- The crossbeam under a rail trolley that takes the pull of its haul rope.
- Datum: the trolley's middle, with z = 0 at the underside of its frame.
- Frame: two stainless steel side tubes, 50 wide, centred at y = ±426. The beam lies beneath both.
- Rope: runs along x at y = -125, z = -163.5, held by a 6 mm plate on the beam.
- Net pull: 1 kN, in either direction.
- Rails: their tops pass at z = -93, at y = ±440.
- Outdoors, wet and gritty.
- Yearly need: 40.

The rope pulls well below the beam, so it twists as well as bends it. A closed section suits both, and stock square tube needs only a saw cut.

At 50 x 50 x 4 the beam's centre is 138.5 mm above the rope. The twist is 138.5 N m. The two side tubes share it, but even all of it on one side would give only 138,500 / (2 x 46² x 4) = 8 N/mm² of shear. Bending between the side tubes reaches 195 N m, or 20 N/mm².

Strength alone would allow a thinner wall. The 4 mm is there because the welds hold only the beam's top, and the twist tries to push its open ends out of square.

The length of 902 mm matches the frame's full width. The 50 mm height leaves about 43 mm above the rails. Stainless matches the frame and needs no coating at the welds.

CAD program (FreeCAD, mm):

```python
"""Rope beam, centred on the origin with its length along X. In the trolley it runs along y, with its centre at z = -25."""

import FreeCAD as App
import Part
from FreeCAD import Vector

TROLLEY_WIDTH = 902
ROPE_BOX = (50, 50, 4)  # the thick wall keeps the beam's open ends square when the rope twists it
length = TROLLEY_WIDTH

width, height, wall = ROPE_BOX
corner = 2 * wall


def rounded_bar(width, height, corner):
    """A solid bar along X, centred on the origin, with its long edges rounded."""
    bar = Part.makeBox(length, width, height, Vector(-length / 2, -width / 2, -height / 2))
    long_edges = [e for e in bar.Edges if e.BoundBox.XLength > length / 2]
    return bar.makeFillet(corner, long_edges)


outside = rounded_bar(width, height, corner)
inside = rounded_bar(width - 2 * wall, height - 2 * wall, corner - wall)
tube = outside.cut(inside)

result = tube
Part.show(result)
```
